A thumb lever on top of a torque wrench's head reverses the ratchet. Heights count from the underside of the lever, which turns a stem.

- Stem: 7.8 mm round with two flats 5.5 apart, ending at 2.5, where the lever rests on it. It has an M3 thread in its end for a countersunk screw.
- The lever swings 30° to either side of the wrench's centre line, and 5° further under load.
- It turns in a shallow fan-shaped recess, whose floor lies at -0.3 and whose rim lies at 0.5. The recess is 8.5 in radius round the stem and reaches 20.5 on the thumb's side.
- Thumb force: up to 20 N at the tip, with greasy hands or gloves.
- It must show at a glance which way it points.
- It gets knocked and wiped with solvents.
- Quantity: 3,000 a year.

A small shape with a keyed hole, wanted by the thousand, suits die-casting, so the lever is zinc, tumbled and chromed.

The hub is 14.5 mm across, which leaves 1.25 mm to the recess. It narrows to 10 mm at the top, 6 mm above the underside, and that slope is also the mould's draft.

The blade reaches 17.5 mm from the axis. At 20 N the key passes 0.35 N·m. The blade starts 2 mm above the underside, so it sweeps 1.5 mm clear of the recess's rim. It tapers from 8 mm to 5 mm wide, so it reads as a pointer.

The key is cored 2.5 mm deep, with 0.1 mm of play across the flats. A 90° countersink takes the screw's head, with 1.7 mm of metal between it and the key.

The part in FreeCAD (millimetres):

```python
"""Lever."""

import math

import FreeCAD as App
import Part
from FreeCAD import Vector

STEM_BORE = 8
RUN = 0.1
PLAY = 0.2
STEM_D = STEM_BORE - PLAY
STEM_FLATS = 5.5
STEM_TOP = 16
LEVER_Z, LEVER_D, LEVER_TOP_D, LEVER_H, LEVER_SINK, BLADE_L, BLADE_W, BLADE_Z = 13.5, 14.5, 10, 6, 7, 17.5, 5, 2

Z_AXIS = Vector(0, 0, 1)


def top_face(shape):
    return max(shape.Faces, key=lambda f: f.CenterOfMass.z)


hub_profile = Part.makePolygon([
    Vector(0, 0, 0),
    Vector(LEVER_D / 2 - 0.1, 0, 0),
    Vector(LEVER_D / 2, 0, BLADE_Z),
    Vector(LEVER_TOP_D / 2, 0, LEVER_H),
    Vector(0, 0, LEVER_H),
    Vector(0, 0, 0),
])
hub = Part.Face(hub_profile).revolve(Vector(0, 0, 0), Z_AXIS, 360)
hub = hub.makeFillet(1, top_face(hub).Edges)

# the blade's wall section, carried along the sides and round the tip corners
blade_h = LEVER_H - BLADE_Z
corner_r = 1.5
side_angle = math.atan((BLADE_W * 0.8 - BLADE_W / 2) / BLADE_L)
corner_x = BLADE_L - corner_r
corner_y = BLADE_W * 0.8 - corner_x * math.tan(side_angle) - corner_r / math.cos(side_angle)
root_y = corner_y + corner_x * math.tan(side_angle)
corner = Vector(corner_x, corner_y, BLADE_Z)
section = Part.Face(Part.makePolygon([
    corner,
    Vector(BLADE_L, corner_y, BLADE_Z),
    Vector(BLADE_L - blade_h * math.tan(math.radians(4)), corner_y, LEVER_H),
    Vector(corner_x, corner_y, LEVER_H),
    corner,
]))
turn = 90 - math.degrees(side_angle)

core = Part.Face(Part.makePolygon([
    Vector(0, -root_y, BLADE_Z),
    Vector(corner_x, -corner_y, BLADE_Z),
    corner,
    Vector(0, root_y, BLADE_Z),
    Vector(0, -root_y, BLADE_Z),
])).extrude(Vector(0, 0, blade_h))
tip = section.extrude(Vector(0, -2 * corner_y, 0))
round_corner = section.revolve(corner, Z_AXIS, turn)
side = section.rotated(corner, Z_AXIS, turn).extrude(Vector(-corner_x, root_y - corner_y, 0))
mirrored = [s.mirror(Vector(0, 0, 0), Vector(0, 1, 0)) for s in (round_corner, side)]

blade = core.multiFuse([tip, round_corner, side] + mirrored).removeSplitter()
# the root end is buried in the hub
rim = [e for e in top_face(blade).Edges if e.CenterOfMass.x > 1]
blade = blade.makeFillet(0.8, rim)

# fits the stem's flats
socket_h = STEM_TOP - LEVER_Z
socket_w = STEM_FLATS + RUN
socket = Part.makeCylinder((STEM_D + RUN) / 2, socket_h).common(
    Part.makeBox(10, socket_w, socket_h, Vector(-5, -socket_w / 2, 0))
)

hole = Part.makeCylinder(1.7, LEVER_H)
sink = Part.makeCone(0, LEVER_SINK / 2, LEVER_SINK / 2, Vector(0, 0, LEVER_H - LEVER_SINK / 2))

lever = hub.fuse(blade).removeSplitter()
lever = lever.cut(socket).cut(hole).cut(sink).removeSplitter()

result = lever
Part.show(result)
```
